- Outer wall for half of a low driverless vehicle: one end, one long side, and a bridge over the corner where a scanner looks out. It is part of the load-bearing frame.
- Datum: floor under the vehicle's middle; x across, y along, this end at y = −600.
- Floor plate inside it: 866 × 1,188, corners R69, z 108 to 114.
- The other half meets it at (−439, 394) and (439, −394).
- Deck edge above the long side: outer face x = −439, lower edge z 322.5.
- Scanner cover, flush: below z 233, from x = 301 round the corner to y = −395.
- Plastic caps: edge at z 305; tabs 72 wide to z 292 mid-end, and at y ±347 to ±370 to z 253.
- Light strips, 18 high, under the cap from x = ±208 round both corners; their carriers' M4 screws at x ±247, ±338 and y −410, −502, z 272.
- Three 22 mm controls: x 0, 120, 180, z 240.
- Lashing points, M10, behind the side: y ±349, z 204.
- Knocks from carts; 100 a year.

The floor plate's edge at 433 and the deck's face at 439 leave 6 mm, so the wall is 6 mm S355 and everything outside lies flush, except the three controls, whose collars stand 11 mm proud and can be knocked. A frame of 15 mm square steel bar must be welded to the wall round the three; it stands 4 mm further out than the collars and takes the knock. One strip, laser cut and rolled to R75 at both corners, fits the plate's R69 inside and needs no corner weld.

The wall runs from z 108 to 322 on the long side. At the end it drops to 305 under the cap, and to 286 where the light strips stand on it. Over the scanner corner only a band from 234 to 286 remains, which still ties end and side together.

The notches for the cap's tabs are 1 mm larger than the tabs all round. Each corner has a slot below the light strip for its lead, which leaves 13 mm of the band over the scanner. The light carriers' holes are countersunk, so no head catches a cart. The controls get 22.5 mm holes and the lashing points 19 mm ones. Two upright slots in the long side complete the cutting.

CAD program (CadQuery, mm):

```python
"""Rear hull."""

import math
import cadquery as cq

LENGTH = 1200
WIDTH = 878
END, SIDE = LENGTH / 2, WIDTH / 2
CORNER_R = 75
WALL = 6  # hull, skirt, deck and their flush inserts
HULL_Z, SEAM_Z, SIDE_Z = 108, 305, 322  # underside, top edge at the ends, top edge at the sides
TAB_Y, TAB_Z = (346, 371), 252  # notch for a cap's side tab
NOSE_TAB_X, NOSE_TAB_Z = 37, 291  # notch for its middle tab
LIGHT_X = 208
LIGHT_Z = 286
LIGHT_SCREW_X, LIGHT_SCREW_Y, LIGHT_SCREW_Z = (247, 338), (410, 502), 272
LEAD_SLOT, LEAD_SLOT_Z = (15, 28), 247  # degrees round the corner; the strip's lead goes in here
SIDE_SLOT_Y, SIDE_SLOT_Z, SIDE_SLOT = 290, 266, (20, 30)
LASHING_Y, LASHING_Z, LASHING_D = 349, 204, 19  # M10 lashing points, closed by screws
CONTROL_X, CONTROL_Z, BUTTON_HOLE = (120, 0, 180), 240, 22.5  # key switch, reset and brake release in the rear wall; the release stands beyond the key
COVER_X, COVER_Y, COVER_Z = 300, 394, 234
CLEAR = {3: 3.4, 4: 4.5, 5: 5.5, 6: 6.6, 8: 9, 10: 11}
SUNK_HEAD = 2.24
SIDES = (-1, 1)


def sin(a):
    return math.sin(math.radians(a))


def cos(a):
    return math.cos(math.radians(a))


def block(xs, ys, zs):
    size = [abs(b - a) for a, b in (xs, ys, zs)]
    return cq.Workplane("XY").box(*size).translate((sum(xs) / 2, sum(ys) / 2, sum(zs) / 2))


def corner_window(side, angles, z0, z1):
    """An opening in a corner of this end (y = -600), between two angles from the end wall."""
    x, y = side * (SIDE - CORNER_R), CORNER_R - END
    points = [(x, y)] + [(x + side * 2 * CORNER_R * sin(a), y - 2 * CORNER_R * cos(a)) for a in angles]
    return cq.Workplane("XY", origin=(0, 0, z0)).polyline(points).close().extrude(z1 - z0)


def on_side(side):
    """The outer face of a side wall; its own x runs along side * y, its own y up."""
    return cq.Workplane(cq.Plane((side * SIDE, 0, 0), (0, side, 0), (side, 0, 0)))


FRONT = cq.Workplane("XZ", origin=(0, -END, 0))


def hull_half():
    """One side, a plain corner, one end and the band over a scanner corner."""
    hull = (
        cq.Workplane("XY", origin=(0, 0, HULL_Z))
        .rect(WIDTH, LENGTH)
        .extrude(SIDE_Z - HULL_Z)
        .edges("|Z")
        .fillet(CORNER_R)
        .faces("<Z or >Z")
        .shell(-WALL)
    )
    whole = (HULL_Z, SIDE_Z)
    hull = (
        hull.cut(block((-SIDE, SIDE), (COVER_Y, END), whole))
        .cut(block((0, SIDE), (-COVER_Y, END), whole))
        .cut(block((COVER_X, SIDE), (-END, 0), (HULL_Z, COVER_Z)))
        .cut(block((-LIGHT_X, LIGHT_X), (-END, 0), (SEAM_Z, SIDE_Z)))
        .cut(block((-NOSE_TAB_X, NOSE_TAB_X), (-END, 0), (NOSE_TAB_Z, SIDE_Z)))
    )
    for s in SIDES:
        hull = (
            hull.cut(block((s * LIGHT_X, s * SIDE), (-END, -TAB_Y[1]), (LIGHT_Z, SIDE_Z)))
            .cut(block((-SIDE, 0), (s * TAB_Y[0], s * TAB_Y[1]), (TAB_Z, SIDE_Z)))
            .cut(corner_window(s, LEAD_SLOT, LEAD_SLOT_Z, LIGHT_Z))
            .copyWorkplane(FRONT)
            .pushPoints([(s * x, LIGHT_SCREW_Z) for x in LIGHT_SCREW_X])
            .cskHole(CLEAR[4], SUNK_HEAD * 4, 90, WALL)
            .copyWorkplane(on_side(s))
            .pushPoints([(-s * y, LIGHT_SCREW_Z) for y in LIGHT_SCREW_Y])
            .cskHole(CLEAR[4], SUNK_HEAD * 4, 90, WALL)
        )
    hull = hull.cut(block((-SIDE, 0), (TAB_Y[1], COVER_Y), (LIGHT_Z, SIDE_Z)))
    slots = (
        on_side(-1)
        .pushPoints([(s * SIDE_SLOT_Y, SIDE_SLOT_Z) for s in SIDES])
        .slot2D(SIDE_SLOT[1], SIDE_SLOT[0], 90)
        .extrude(-WALL)
    )
    return (
        hull.cut(slots)
        .copyWorkplane(on_side(-1))
        .pushPoints([(s * LASHING_Y, LASHING_Z) for s in SIDES])
        .hole(LASHING_D, WALL)
    )


result = (
    hull_half()
    .copyWorkplane(FRONT)
    .pushPoints([(x, CONTROL_Z) for x in CONTROL_X])
    .hole(BUTTON_HOLE, WALL)
)
```
